- Sliding latch in a cabinet lever: holds it shut, gives way when the lever is pushed home, and is drawn back by a key.
- Datum: the key's axis at the door's front face.
- It slides upright between the lever's face, 0.3 behind, and a cam whose front lies 3.55 behind. The lever has a guide groove 8 wide above the axis.
- An 8.8 mm journal passes through it.
- The cam is 4 thick: a lower half disc of radius 8 with corners level with the axis, and a hub of radius 5.6. It turns 30 degrees either way, and its corners must lift the latch 3.7 mm.
- Fixed step: edge 10 below, underside 0.3 behind, 9 wide, with a ramp at 70 degrees to the door.
- A 5 mm spring, axis 2.1 in front, ends 12 above and pushes down with 4 to 9 N.
- Pull on the step: 145 N. 50,000 cycles, 50,000 pieces yearly.

Everything this latch needs can be formed in one direction, so it is pressed and sintered in steel, then hardened for the sliding ramp and coated with zinc flake.

It is a 2.8 mm plate, which leaves 0.45 mm to slide in before coating. The nose is 8.4 mm wide and reaches 2.4 mm past the step's edge; 3.7 mm of lift clears it by 1.3 mm. A 45 degree chamfer cuts away the nose's back, so that its tip rides on the ramp. The pull on the step bends the plate most beside the journal's window, with about 145 x 3.5 / 5.3 = 96 MPa.

A lip on the back arches over the cam's hub. Its two undersides lie level with the key's axis, so either corner of the cam lifts it, and the spring then pushes the cam flat again.

A finger on the front takes the spring. The window is lengthened downwards so that the journal doesn't stop the slide.

The model, in CadQuery:

```python
"""Catch."""

from math import cos, radians, sin, sqrt
import cadquery as cq

PLAY = 0.2
COAT_PLAY = 0.4  # at powder-coated faces, which grow by 0.07 each
STEP_Y = -70
STEP_Z = -0.3
LOCK_Y = -60
KEY_TURN = 30
INSERT_BORE = 9
CATCH_W, CATCH_T, CATCH_Z, NOSE_W, STEM_W, OVERLAP, TIP_T = 15.2, 2.8, STEP_Z - COAT_PLAY, 8.4, 7.2, 2.4, 0.4
FLANK_L, LIP_T, LIP_Z, FINGER_T = 5, 1.8, -5.5, 2
CAM_R = 8
CAM_HUB_R = 5.6
CAM_CORNER = 0.8
NOSE_Y = STEP_Y - OVERLAP - LOCK_Y
CAM_REACH = sqrt((CAM_R - CAM_CORNER) ** 2 - CAM_CORNER**2)
CATCH_TRAVEL = CAM_REACH * sin(radians(KEY_TURN)) + CAM_CORNER * (1 - cos(radians(KEY_TURN)))
COIL_D = 5
COIL_L = 13
COIL_Y = -48
COIL_Z = 2.1
COIL_END = COIL_Y + COIL_L
FINGER_Z = COIL_Z + 1.8

nose, side, stem, yoke = NOSE_W / 2, CATCH_W / 2, STEM_W / 2, CAM_HUB_R + PLAY
tail, slot = COIL_END - CATCH_TRAVEL - 0.6 - LOCK_Y, INSERT_BORE + PLAY
back, ramp = CATCH_Z - CATCH_T, CATCH_T - TIP_T
half = [(nose, NOSE_Y), (nose, NOSE_Y + OVERLAP), (side, -FLANK_L / 2), (side, FLANK_L / 2), (stem, yoke + LIP_T), (stem, tail)]


def plate(end):
    """The catch's rounded outline, from its top face down to the height end."""
    return (
        cq.Workplane("XY", origin=(0, 0, CATCH_Z))
        .polyline(half + [(-x, y) for x, y in reversed(half)])
        .close()
        .extrude(end - CATCH_Z)
        .edges("|Z")
        .fillet(0.5)
    )


lip = plate(LIP_Z).intersect(
    cq.Workplane("XY", origin=(0, (yoke + LIP_T) / 2, CATCH_Z))
    .rect(2 * CATCH_W, yoke + LIP_T)
    .extrude(LIP_Z - CATCH_Z)
)

window = (
    cq.Workplane("XY", origin=(0, 0, CATCH_Z))
    .moveTo(yoke, 0)
    .threePointArc((0, yoke), (-yoke, 0))
    .lineTo(-slot / 2, 0)
    .lineTo(-slot / 2, -CATCH_TRAVEL)
    .threePointArc((0, -CATCH_TRAVEL - slot / 2), (slot / 2, -CATCH_TRAVEL))
    .lineTo(slot / 2, 0)
    .close()
    .extrude(LIP_Z - CATCH_Z)
)

finger = (
    cq.Workplane("XY", origin=(0, COIL_Y - LOCK_Y - FINGER_T / 2, CATCH_Z))
    .rect(COIL_D, FINGER_T)
    .extrude(FINGER_Z - CATCH_Z)
    .edges("|Z")
    .fillet(0.4)
)

# ramp of 45 degrees, with a land for the punch
nose_ramp = (
    cq.Workplane("YZ")
    .polyline([(NOSE_Y, back), (NOSE_Y + ramp + 0.15, back), (NOSE_Y + 0.15, back + ramp), (NOSE_Y, back + ramp)])
    .close()
    .extrude(CATCH_W, both=True)
)

result = plate(back).union(lip).cut(window).union(finger).cut(nose_ramp)
```
